A compression spring below the ankle motor of a powered prosthetic leg stores energy as the shin leans forward, and this part holds the spring's lower end. It hangs from a collar 8 mm high, whose lower face is the datum. The collar has an external M39×1 thread on its upper 5.5 mm and a plain 37.6 mm pilot below that, a 36 mm housing stands above it, and the thread is glued once the cup is at its height. The spring is 37 mm outside and stands on a hardened ring 26 × 37 × 0.5 mm, whose underside must lie 82.5 mm below the datum; a sliding sleeve of 25.8 mm diameter runs down through the spring and out below. The spring's push reaches 1,100 N at every long step, the shank comes within 22.5 mm of the axis when the foot points down, and the yearly need is 5.

The cup is a tube in tension with a floor, turned from 7075-T6 bar.

The 37 mm spring sets the bore at 38 mm, and 2 mm walls make the outside 42 mm. That is 21 mm from the axis, against the 22.5 mm available. The M39×1 thread at the top leaves 1.5 mm of wall. The overall length is 94 mm, which puts the 2.5 mm floor under the spring's ring.

The floor's hole is 26.1 mm, so the sleeve slides through with 0.15 mm a side while the ring still has metal under it.

Strength is ample, so I take weight out. Six windows, each 11 mm wide and 66 mm long, leave about 118 mm² of wall, and 1,100 N over that is 9 MPa. They are milled in three passes, each cutting two opposite windows. The lower outside edge is chamfered.

The part in FreeCAD (millimetres):

```python
"""Spring cup. z = 0 is its upper end, and z points up; the datum, the collar's lower face, lies at z = -9."""

import FreeCAD as App
import Part
from FreeCAD import Vector

RELIEF = 2
BEARING = 7
AT_BEARINGS = 149
AT_CAP = AT_BEARINGS + 2 * BEARING
WINDOW = 11
SPRING_FREE = 80
SPRING_PRELOAD = 1
SHIM = 0.5
PICK_UP = 4.5  # from the collar down to the sleeve's flange, with the ankle at 0 degrees
SPRING_FITTED = SPRING_FREE - SPRING_PRELOAD - PICK_UP
COLLAR, CUP_THREAD, CUP_GRIP, CUP_D, CUP_BORE, CUP_FLOOR, CUP_WINDOW, CUP_WINDOWS = 8, 39, 9, 42, 38, 2.5, (17, 83), 6
PULL_FLANGE = 2.5
PULL_D = 25.8
AT_PULL = AT_CAP + COLLAR + PICK_UP
AT_CUP, AT_SPRING_SEAT = AT_CAP + COLLAR - CUP_GRIP, AT_PULL + PULL_FLANGE + SHIM + SPRING_FITTED
CUP = AT_SPRING_SEAT + SHIM + CUP_FLOOR - AT_CUP


def half_section(outside, inside):
    """The section of a turned piece from its (diameter, z) steps, both listed from the top down."""
    points = [Vector(d / 2, 0, z) for d, z in [*outside, *inside[::-1]]]
    return Part.Face(Part.makePolygon(points + points[:1]))


def window(span, wide):
    """A slot along a tube, between two depths below its top."""
    r = wide / 2
    top, bottom = -span[0] - r, -span[1] + r
    a, b = Vector(r, -CUP_D, top), Vector(-r, -CUP_D, top)
    c, d = Vector(-r, -CUP_D, bottom), Vector(r, -CUP_D, bottom)
    slot = Part.Wire([
        Part.Arc(a, Vector(0, -CUP_D, top + r), b).toShape(),
        Part.LineSegment(b, c).toShape(),
        Part.Arc(c, Vector(0, -CUP_D, bottom - r), d).toShape(),
        Part.LineSegment(d, a).toShape(),
    ])
    return Part.Face(slot).extrude(Vector(0, 2 * CUP_D, 0))


CUP_OUTSIDE = [(CUP_D - 0.6, 0), (CUP_D, -0.3), (CUP_D, 2 - CUP), (CUP_D - 4, -CUP)]
CUP_INSIDE = [(CUP_THREAD, 0), (CUP_THREAD, RELIEF - CUP_GRIP), (CUP_BORE, RELIEF - CUP_GRIP), (CUP_BORE, CUP_FLOOR - CUP), (PULL_D + 0.3, CUP_FLOOR - CUP), (PULL_D + 0.3, -CUP)]

cup = half_section(CUP_OUTSIDE, CUP_INSIDE).revolve(Vector(0, 0, 0), Vector(0, 0, 1), 360)
for k in range(CUP_WINDOWS // 2):
    cup = cup.cut(window(CUP_WINDOW, WINDOW).rotated(Vector(0, 0, 0), Vector(0, 0, 1), k * 360 / CUP_WINDOWS))

result = cup
Part.show(result)
```
